- Stops mud thrown back by a transplanter's rear wheel from reaching the planting gear and seedlings behind a cross beam.
- Datum: the beam's front face, at mid-height, directly behind the wheel.
- The beam is 70 mm high and 50 mm deep. M6 bolts can pass through it at 120 mm each side.
- Four M8 hexagon heads stand on the face, 20 mm up and down and 10 mm to each side. A socket must reach them with the guard fitted.
- A 30 mm square stay rises from the beam's top, 100 mm outboard. Its front starts 10 mm behind the face and leans forward by 16°.
- With the unit at its lowest, the tyre comes within 75 mm of the face. Stay within 60 mm.
- Shield at least 120 mm up and 180 mm to each side.
- Load: clods and hosing only.
- 200 a year.

The guard only has to catch mud, so 2 mm mild steel, laser cut and folded once, is enough. It is painted and 380 mm wide.

The sheet lies flat on the beam from 30 mm below its middle to 48 mm above. Then it folds forward and ends 130 mm up. A flat sheet would run into the stay, which leans over the face higher up. The fold is steeper, about 26° from upright, and passes in front of it. The top edge stands some 42 mm forward, which leaves over 30 mm to the tyre at its closest.

A notch 48 mm wide, open at the bottom and reaching 32 mm up, clears the four bolt heads and a socket. The gear case can come off without touching the guard.

Two 6.6 mm holes, 240 mm apart, take the through bolts. The shape is the same left and right, so one piece serves both wheels.

CAD program (CadQuery, mm):

```python
"""Mud guard. The origin is on the beam's front face at mid-height, behind the wheel; X points up, Y forward to the wheel, Z along the beam."""

import math

import cadquery as cq

CLEAR = {3: 3.4, 4: 4.5, 5: 5.5, 6: 6.6, 8: 9, 10: 11, 12: 13.5, 16: 17.5}  # ISO 273
SIDES = (1, -1)

MUD_BOLTS = (480, 720)

t = 2
bend = math.atan2(40, 130 - 48)
inner = (48 - t * math.tan(bend / 2), t)

# Sheet folded with an inside radius t
guard = (
    cq.Workplane("XY")
    .polyline([
        (-30, 0),
        (48, 0),
        (130, 40),
        (130 - t * math.sin(bend), 40 + t * math.cos(bend)),
        inner,
        (-30, t),
    ])
    .close()
    .extrude(190, both=True)
)
guard = guard.edges(cq.selectors.NearestToPointSelector((48, 0, 0))).fillet(2 * t)
guard = guard.edges(cq.selectors.NearestToPointSelector((*inner, 0))).fillet(t)

notch = cq.Workplane("XY").box(63, 4, 48, centered=(False, False, True)).translate((-31, -1, 0))

bolt_holes = (
    cq.Workplane("ZX")  # spots are (z, x)
    .pushPoints([(s * (MUD_BOLTS[1] - MUD_BOLTS[0]) / 2, 0) for s in SIDES])
    .circle(CLEAR[6] / 2)
    .extrude(60, both=True)
)

result = guard.cut(notch).cut(bolt_holes)
```
